Design the closure for a reusable glass laboratory bottle, 500,000 a year: it must hold water upside down, vent when turned back once, survive 121 C steam while loose, and take 2.5 N m from a gloved hand. The neck is GL 45, right hand, pitch 4 mm, with its thread from 4.8 to 15.8 mm below the rim and a 49 mm collar about 26 mm below it; the unground bore is 30 ±0.2 mm, straight from 2 mm down and opening to 31.2 mm above that. A pouring ring 40.8 mm across stands 0.7 mm above the rim and covers it outside 35.8 mm, and GL 45 asks for 23.6 mm of inside depth, a seat 3 mm below the ceiling, and a cap thread of 45.15 to 45.55 mm major and 42.45 to 42.85 mm minor diameter.

Unground glass varies too much to trust a flat face alone, and a liner adds a part. I mould the cap in polypropylene with its own plug lip, 7 mm long and 0.8 mm thick at a crest of 30.45 mm. The squeeze on the bore is 0.45 mm, and still 0.15 mm on the loosest pair. The crest sits 3.3 to 3.5 mm below the rim, so one turn back lifts it clear and gas escapes.

A seat 34 mm across, with a 0.4 mm crest, lands on the rim inside the pouring ring as stop and second seal. The roof is 2.4 mm thick outside the seat, where it carries the thread's pull.

The thread, drawn plain at 45 mm but cut to 45.3 mm, comes off an unscrewing core. An inner core draws first, so that the lip can bend inward off its 0.24 mm undercut. Outside, 45 drafted ribs give grip, and a dimple sinks the gate mark.

The model, in CadQuery:

```python
"""Screw cap, top up, its open end at Z = 0; seated, the glass rim is at Z = 20.6.

RIM_Z, THREAD_TOP and CAP_Z count from the bottle's foot instead.
"""

from math import radians, tan
import cadquery as cq

THREAD_D = 45
PITCH = 4
TURNS = 2.5  # from seated to free
RIM_Z = 176
BORE_D = 30
THREAD_TOP = RIM_Z - 4.8
CAP_D = 54
CAP_H = 25
BAND_H = 6
BAND_R = 0.4
GRIP_D = 50.2  # between the ribs
TOP_R = 1
RIBS = 45
RIB_R = 0.9
RIB_H = 0.8
RIB_BLEND = 0.5
DIMPLE_D = 4  # sinks the gate mark in the top
DIMPLE_H = 0.3
DRAFT_ANGLE = 0.6
CEILING = 23.6  # depth of a GL 45 cap
HAUNCH = 1  # thickens the roof between seat and skirt, where it bears the thread's pull
SKIRT_BORE = 48  # leads the cap onto the thread
SEAT_H = 3  # GL 45 seat, below the ceiling; it lands on the rim as the stop and the second seal
SEAT_D = 34
SEAT_W = 1
SEAT_CREST = 0.4  # narrow, so that it beds into the rim's unevenness
LIP_H = 7  # plug seal; its crest lies 1.2 down the straight bore, and is out of it one turn back
LIP_T = 0.8
LIP_SQUEEZE = 0.45  # on the diameter, and 0.15 on the loosest pair
LIP_LEAD = 0.5  # length of the cone at its tip
LIP_LAND = 0.2
LIP_BEAD = 2.3  # below the seat, the lip starts to swell to its crest
LIP_RELIEF = 0.24  # behind the crest, so that the crest bears on the glass; it strips off the core
ROOT_R = 0.5
CAP_Z = RIM_Z + SEAT_H - CEILING
CAP_THREAD_Z = THREAD_TOP - TURNS * PITCH - CAP_Z - 0.1  # a little over the full turns engage
CAP_THREAD_END = CAP_THREAD_Z + (TURNS + 0.5) * PITCH
LIP_D = BORE_D + LIP_SQUEEZE


def half_section(*corners):
    """A face from its corners: (radius, height), or (radius, height, rounding)."""
    section = cq.Sketch().polygon([c[:2] for c in corners + corners[:1]])
    for x, y, rounding in [c for c in corners if c[2:]]:
        section = section.reset().vertices(cq.selectors.NearestToPointSelector((x, y, 0))).fillet(rounding)
    return section.reset()


def cap_outside():
    """Band, ribbed grip and top, as the cavity forms them."""
    crest, dimple = GRIP_D / 2 + RIB_H, CAP_H - DIMPLE_H
    band = CAP_D / 2 - BAND_H * tan(radians(DRAFT_ANGLE))
    grip = (
        cq.Sketch()
        .circle(GRIP_D / 2)
        .parray(crest - RIB_R, 0, 360, RIBS)
        .circle(RIB_R)
        .reset()
        .clean()
        .vertices()
        .filter(lambda v: abs(v.Center().Length - GRIP_D / 2) < 0.01)
        .fillet(RIB_BLEND)
        .reset()
    )
    outside = (
        cq.Workplane("XY", origin=(0, 0, BAND_H))
        .placeSketch(grip)
        .extrude(CAP_H - BAND_H, taper=DRAFT_ANGLE)
        .union(cq.Workplane("XY").circle(CAP_D / 2 + 1).extrude(BAND_H))
        .edges(cq.selectors.BoxSelector(
            (-CAP_D / 2, -CAP_D / 2, BAND_H - 0.1), (CAP_D / 2, CAP_D / 2, BAND_H + 0.1), boundingbox=True))
        .fillet(BAND_R)
    )
    # the band's draft, the rounded edges and the gate's dimple
    section = half_section(
        (0, 0), (CAP_D / 2, 0), (band, BAND_H, BAND_R), (crest + RIB_BLEND, BAND_H), (crest + RIB_BLEND, BAND_H + 1),
        (crest + 0.1, CAP_H, TOP_R), (DIMPLE_D / 2, CAP_H, TOP_R), (DIMPLE_D / 2 - 0.6, dimple, TOP_R), (0, dimple))
    envelope = cq.Workplane("XZ").placeSketch(section).revolve(360, (0, 0, 0), (0, 1, 0))
    return outside.intersect(envelope, clean=True)


def lip_inside():
    """Corners of the lip's inner face and of the ceiling within it, from the lip's tip to the axis."""
    tip, crest, shank = CEILING - LIP_H, LIP_D / 2 - LIP_T, LIP_D / 2 - LIP_RELIEF - LIP_T
    boss = CEILING - 2 * DIMPLE_H  # keeps the roof's thickness under the gate
    return [(crest, tip), (crest - 0.02, tip + LIP_LEAD + LIP_LAND, 1), (shank, CEILING - SEAT_H - LIP_BEAD, 1),
            (shank - 0.15, CEILING, ROOT_R), (DIMPLE_D, CEILING, 2), (DIMPLE_D / 2, boss, 2), (0, boss)]


def cap_room():
    """Skirt bore, thread, seat and sealing lip, as the cores form them."""
    seat_out, seat_in, seat_z = (SEAT_D + SEAT_W) / 2, (SEAT_D - SEAT_W) / 2, CEILING - SEAT_H
    crest, shank, tip = LIP_D / 2, LIP_D / 2 - LIP_RELIEF, CEILING - LIP_H
    skirt = [(0, 0), (SKIRT_BORE / 2, 0), (SKIRT_BORE / 2 - 0.1, CAP_THREAD_Z - 2, 1), (THREAD_D / 2, CAP_THREAD_Z),
             (THREAD_D / 2, CAP_THREAD_END), (THREAD_D / 2 - 0.1, CEILING - HAUNCH, 1)]
    seat = [(seat_out + 0.1, CEILING - HAUNCH, ROOT_R), (seat_out, seat_z + SEAT_CREST), ((SEAT_D + SEAT_CREST) / 2, seat_z),
            ((SEAT_D - SEAT_CREST) / 2, seat_z), (seat_in, seat_z + SEAT_CREST), (seat_in - 0.1, CEILING, ROOT_R)]
    lip = [(shank + 0.05, CEILING, ROOT_R), (shank, seat_z - LIP_BEAD, 1), (crest, tip + LIP_LEAD + LIP_LAND), (crest, tip + LIP_LEAD),
           (crest - 0.15, tip)]
    section = half_section(*skirt, *seat, *lip, *lip_inside())
    return cq.Workplane("XZ").placeSketch(section).revolve(360, (0, 0, 0), (0, 1, 0))


result = cap_outside().cut(cap_room())
```
